- Stiffens the corner between an upright valve panel and its foot, on a lander's top ring.
- Datum: the inside corner where the panel's back meets the foot's top.
- Both sheets are 4 mm aluminium. The foot runs back 146 mm from the corner and is 90 mm wide; the panel rises about 450 mm.
- The bend between them has an inner radius of 5 mm.
- M6 screws hold the foot 25 mm to each side of the middle line, with 10 mm heads.
- Worst load: a fitter's spanner pulls with 100 N on the highest pipe union, 430 mm up, so 43 N m at the foot.
- Dry hall. A single piece each year.

Without help, 43 N m would bend the 90 x 4 mm foot at 43,000/(90 x 4²/6) = 179 MPa, close to the yield of this sheet. A web on the middle line takes the moment on edge instead. Less its cut inner corner, it stands on the foot over 132 mm: 43,000/(4 x 132²/6) = 3.7 MPa.

It is a flat triangle, laser-cut from the same 4 mm 5052-H32 as its neighbours, so both welded edges behave alike. It runs 142 mm along the foot, which leaves 4 mm at the end for the weld to turn round, and 330 mm up the panel. The tips are cut blunt at 15 mm, as a sharp point would melt away. The inner corner is cut off by 10 mm and clears the bend. At 4 mm thick it stands well between the screw heads.

CAD program (CadQuery, mm):

```python
"""Valve web. Welded into the corner between the frame's back and its foot; x runs back along the foot, y is up."""

import cadquery as cq

VALVE_T = 4
VALVE_FOOT_L, VALVE_WEB_H = 150, 330

length, corner = VALVE_FOOT_L - VALVE_T - 4, 10
web = (
    cq.Workplane("XY")
    .polyline([(corner, 0), (length, 0), (length, 15), (15, VALVE_WEB_H), (0, VALVE_WEB_H), (0, corner)])
    .close()
    .extrude(VALVE_T / 2, both=True)
)

result = web
```
